This link carries a fuse holder and its 200 A in an outdoor cutout's hinge, and a hook stick must lift it out by an eye at least 22 mm clear, but only with the holder hanging 146 degrees from closed. From the trunnion axis, the hinge has 13.8 mm open seats in 6 mm cheeks 40 mm apart, lips on their inner 2.5 mm that narrow the way out to 9.6 mm, contact fingers 9.5 to 19.5 mm off centre, and shoulders that stop the swing 7 to 19.2 mm out, overlapping the link by 3.1 mm each side; the holder's 26 mm ferrule pivots on a 6 mm pin 57.5 mm away and folds 28 degrees, and a 17 mm flipper turns on another 14.5 mm away. The fuse's 8 mm tail is clamped to it under a 24 mm washer, the fall ends in an estimated 95 N m, and 20,000 are needed yearly.

Trunnions, cams, two pin joints and a lifting eye meet in one small part that also conducts. Aluminium bronze, investment cast, gives the ring and the bars without many milling set-ups.

The trunnions are 13 mm, too thick for the 9.6 mm way out. A notch beside each bar cuts them to 8 mm in one direction, and is turned to pass the lip when the holder hangs at 146 degrees.

The tail's seat sits on a bridge between the two cams, so current goes straight to the fingers and not through the pins. The cams are off centre: the fingers help start the drop, then let go.

Two bars, 27 mm apart inside, take the ferrule with 0.5 mm of play each side. A rib ties them together and stops the fold both ways.

At the end of the fall the bars' flat edges strike the shoulders: 95,000 N mm / 13.1 mm / 76 mm² = 95 MPa.

The lifting ring is 26 mm clear inside at its widest and tapers to a narrower end.

The part in build123d (millimetres):

```python
"""Toggle."""

from math import acos, atan2, cos, degrees, hypot, radians, sin
from build123d import *

TRUNNION_D = 13
SLOT_LEAN = 10
CHEEK_OUT = 26
HANG = 146
NOTCH_AT = 1.5
NOTCH_W = 4.2
LEAN = 22.5
TOGGLE_L = 57.5
BAR_W = 15
BAR_OUT, BAR_IN, HUB_IN, HUB_LENGTH, KNUCKLE_R = 19.3, 13.5, 9.2, 24, 8.5
CAM_R, CAM_AT = 8.5, (3, -6)  # off centre, so that the fingers start the drop and then let go
BRIDGE_IN, BRIDGE_OUT, BRIDGE_TOP = 5.5, 12, 4.5
RIB_FROM = 10.5
EYE_LOW, EYE_HIGH, EYE_RIM, RING_T = (23, -58.5, 13), (17, -41.5, 7.5), 4.5, 5.5  # lifting ring: centres and inner radii; clear of the bars for the wax die
PIVOT_D = 6
FLIPPER_AT = 14.5
STUD_AT = (10, 0, -17.5)
STUD_D = 8
STUD_IN = 8
TAIL_SEAT = 24
HIGH = (Align.CENTER, Align.CENTER, Align.MAX)


def polar(start, length, angle):
    return start[0] + length * cos(radians(angle)), start[1] + length * sin(radians(angle))


def rounded(*corners):
    """An outline from corners (x, y) or (x, y, radius)."""
    with BuildSketch() as outline:
        Polygon(*[c[:2] for c in corners], align=None)
        for x, y, radius in (c for c in corners if len(c) == 3):
            fillet(outline.vertices().sort_by_distance((x, y))[0], radius)
    face = outline.face()
    return face if face.normal_at().Z > 0 else -face


def egg(low, high, grow=0):
    """Two circles (x, y, radius), the larger first, joined by their tangents."""
    way = degrees(atan2(high[1] - low[1], high[0] - low[0]))
    turn = degrees(acos((low[2] - high[2]) / hypot(high[0] - low[0], high[1] - low[1])))
    with BuildSketch() as shape:
        add(rounded(*[polar(c, c[2] + grow, way + s * turn) for c, s in ((low, -1), (high, -1), (high, 1), (low, 1))]))
        for x, y, radius in (low, high):
            with Locations((x, y)):
                Circle(radius + grow)
    return shape.sketch


STUD = Rot(0, -LEAN, 0) * Pos(STUD_AT) * Rot(0, 90, 0)
NOTCH_ANGLE = HANG + LEAN - SLOT_LEAN

with BuildPart() as toggle:
    with Locations(STUD):  # seat of the fuse's tail
        Cylinder(TAIL_SEAT / 2, TAIL_SEAT, align=HIGH)
    split(bisect_by=Plane.YZ.offset(BRIDGE_IN))
    with BuildSketch(Plane.XZ):  # lifting ring
        add(egg(EYE_LOW, EYE_HIGH, EYE_RIM))
        add(egg(EYE_LOW, EYE_HIGH), mode=Mode.SUBTRACT)
    extrude(amount=RING_T / 2, both=True)
    fillet(toggle.faces().filter_by(Axis.Y).edges(), 1.5)
    with BuildSketch(Plane.XZ):
        add(rounded((BRIDGE_IN, -HUB_LENGTH + 3), (BRIDGE_IN, EYE_HIGH[1]), (EYE_HIGH[0] - 6.5, EYE_HIGH[1] + 6.5), (EYE_HIGH[0] + 2, EYE_HIGH[1] + 9.5), (EYE_HIGH[0] - 2, -HUB_LENGTH + 3)))
    extrude(amount=RING_T / 2, both=True)
    with BuildSketch(Plane.XZ.offset(BAR_IN)):
        SlotCenterPoint((0, -TOGGLE_L / 2), (0, 0), BAR_W)
        with Locations((0, -TOGGLE_L)):
            Circle(KNUCKLE_R)
    extrude(amount=BAR_OUT - BAR_IN)
    fillet(toggle.faces().sort_by(Axis.Y)[0].edges(), 1)
    with BuildSketch(Plane.XZ.offset(HUB_IN)):
        Rectangle(BAR_W, HUB_LENGTH, align=(Align.CENTER, Align.MAX))
        Circle(BAR_W / 2)
        with Locations(CAM_AT):
            Circle(CAM_R)
    extrude(amount=BAR_OUT - HUB_IN)
    with BuildSketch(Plane.XZ.offset(BAR_OUT)):
        Circle(TRUNNION_D / 2)
    extrude(amount=CHEEK_OUT + 1 - BAR_OUT)
    chamfer(toggle.edges().sort_by(Axis.Y)[0], 0.8)
    with BuildSketch(Plane.XZ.offset(BAR_OUT)):  # notch
        with PolarLocations(NOTCH_AT, 1, NOTCH_ANGLE):
            Rectangle(TRUNNION_D, BAR_W, align=(Align.MIN, Align.CENTER))
    extrude(amount=NOTCH_W, mode=Mode.SUBTRACT)
    mirror(about=Plane.XZ)
    with BuildSketch(Plane.XZ):  # bridge
        add(rounded((BRIDGE_IN, -BRIDGE_TOP), (BRIDGE_OUT, -BRIDGE_TOP), (BRIDGE_OUT, -HUB_LENGTH, 1), (BRIDGE_IN, -HUB_LENGTH)))
    extrude(amount=HUB_IN, both=True)
    with BuildSketch(Plane.XZ):  # rib
        with Locations((0, RIB_FROM - TOGGLE_L)):
            Rectangle(BAR_W / 2, TOGGLE_L - RIB_FROM - HUB_LENGTH, align=Align.MIN)
    extrude(amount=BAR_OUT, both=True)
    with Locations(Plane.XZ * Pos(0, -TOGGLE_L), Plane.XZ * Pos(0, -FLIPPER_AT)):
        Hole(PIVOT_D / 2)
    with Locations(STUD):
        Hole(STUD_D / 2, 2 * STUD_IN)

result = toggle.part
```
